- Joins three things on a drone's landing gear: a leg, a cross tube and a folding spray boom.
- Datum: where the leg's and cross tube's axes meet; x level and outward.
- Leg: 20 mm tube passing through, its foot leaning 16° outward, with a 4.5 mm cross hole at the datum.
- Cross tube: 18 mm, arriving level from inboard and ending at x = -21.5; 4.5 mm cross hole at x = -33. Both holes run fore and aft.
- Boom: a tongue 10 mm thick turns on an upright 6 mm pin at x = 32, from straight out to straight back. A flat 9.5 mm from the pin must meet a stop at either end.
- Latch: a bought plunger, M8 x 0.75 body 5 mm long, 19 mm outboard of the pin, entered from above.
- Loads: 25 N m from the leg in landing; 22 N m when the boom snags.
- 300 a year.

All three joints lie in one upright plane, so the knuckle is a profile milled from 6061 bar, 26 mm thick. At 300 a year that is cheaper than a casting with its tool.

A collar 48 mm long is bored 20.12 mm along the leg's lean, with 2.9 mm of wall. The cross tube enters a 24 mm deep socket made with an 18.26 mm drill. An M4 bolt crosses each, and 5 mm fillets join the arms to the collar.

Outboard, a slot of 10.2 mm leaves two cheeks of 5.5 mm for the tongue. The slot is open at both sides, so a disc cutter makes it in one pass and the boom can swing back. Its floor at x = 22.5 is the stop at both ends.

The pin's bores are reamed in line through both cheeks. The plunger sits in the upper one. A snag of 22 N m over 19 mm loads it with 1.16 kN, or 29 MPa where its 8 x 5 mm body bears on the cheek.

The model, in FreeCAD:

```python
"""Boom knuckle."""

import math
import FreeCAD as App
import Part
from FreeCAD import Vector

CLEAR = {3: 3.4, 4: 4.5, 5: 5.5}
LEAD_IN = 0.5
TUBE_PLAY = 0.12  # a bored seat over its drawn tube, which strays by 0.08
PIN_D = 6
PLUNGER_D = 8
LEG_D = 20
SPLAY = 16
JOINT_W, JOINT_H, JOINT_IN, JOINT_FLOOR, JOINT_BOLT, JOINT_COLLAR = 26, 24, -45, -21, -33, 24
SWING_AT, SWING_LATCH, SWING_NOSE, SWING_H = 32, 19, 60, 21.2
WRIST_D = 19
WRIST_T = 10


def drilled(shape, at, way, d, depth, point=False):
    """Cuts a hole from at along way; a blind one ends in the drill's point."""
    tool = Part.makeCylinder(d / 2, depth, at, way)
    if point:
        tool = tool.fuse(Part.makeCone(d / 2, 0, 0.3 * d, at + way * depth, way))
    return shape.cut(tool)


def lead_in(shape, at, way, d):
    """Chamfers the mouth of a bore that runs from at along way."""
    return shape.cut(Part.makeCone(d / 2 + LEAD_IN, d / 2, LEAD_IN, at, way))


LEG_SEAT = LEG_D + TUBE_PLAY
LEG_WAY = Vector(math.sin(math.radians(SPLAY)), 0, -math.cos(math.radians(SPLAY)))  # down a right leg
CROSS_SOCKET = 18.256  # a 23/32 inch drill
FORK_GAP = WRIST_T + 0.2
FORK_FLOOR = SWING_AT - WRIST_D / 2


def knuckle_body(fork):
    """A solid knuckle: a collar round the leg, the cross tube's socket inboard and, if fork is set, the boom's fork outboard."""
    collar = Part.makeBox(JOINT_W, JOINT_W, 2 * JOINT_COLLAR, Vector(-JOINT_W / 2, -JOINT_W / 2, -JOINT_COLLAR))
    body = collar.rotated(Vector(0, 0, 0), Vector(0, 1, 0), -SPLAY)
    body = body.fuse(Part.makeBox(-JOINT_IN, JOINT_W, JOINT_H, Vector(JOINT_IN, -JOINT_W / 2, -JOINT_H / 2)))
    if fork:
        body = body.fuse(Part.makeBox(SWING_NOSE, JOINT_W, SWING_H, Vector(0, -JOINT_W / 2, -SWING_H / 2)))
    body = body.removeSplitter()
    roots = [
        e
        for e in body.Edges
        if abs(e.CenterOfMass.y) < 0.01
        and abs(e.CenterOfMass.x) < JOINT_W
        and abs(e.CenterOfMass.z) < JOINT_H / 2 + 0.01
    ]
    return body.makeFillet(5, roots)


fork = True

part = knuckle_body(fork)
part = drilled(part, LEG_WAY * -JOINT_COLLAR, LEG_WAY, LEG_SEAT, 2 * JOINT_COLLAR)
part = drilled(part, Vector(JOINT_IN, 0, 0), Vector(1, 0, 0), CROSS_SOCKET, JOINT_FLOOR - JOINT_IN, point=True)
part = lead_in(part, LEG_WAY * -JOINT_COLLAR, LEG_WAY, LEG_SEAT)
part = lead_in(part, Vector(JOINT_IN, 0, 0), Vector(1, 0, 0), CROSS_SOCKET)
for x in (0, JOINT_BOLT):
    part = drilled(part, Vector(x, JOINT_W, 0), Vector(0, -1, 0), CLEAR[4], 2 * JOINT_W)
if fork:
    part = part.cut(Part.makeBox(SWING_NOSE, JOINT_W, FORK_GAP, Vector(FORK_FLOOR, -JOINT_W / 2, -FORK_GAP / 2)))
    part = drilled(part, Vector(SWING_AT, 0, SWING_H / 2), Vector(0, 0, -1), PIN_D, SWING_H)
    part = lead_in(part, Vector(SWING_AT, 0, SWING_H / 2), Vector(0, 0, -1), PIN_D)
    part = drilled(part, Vector(SWING_AT + SWING_LATCH, 0, SWING_H / 2), Vector(0, 0, -1), PLUNGER_D, SWING_H / 2)

result = part.removeSplitter()
Part.show(result)
```
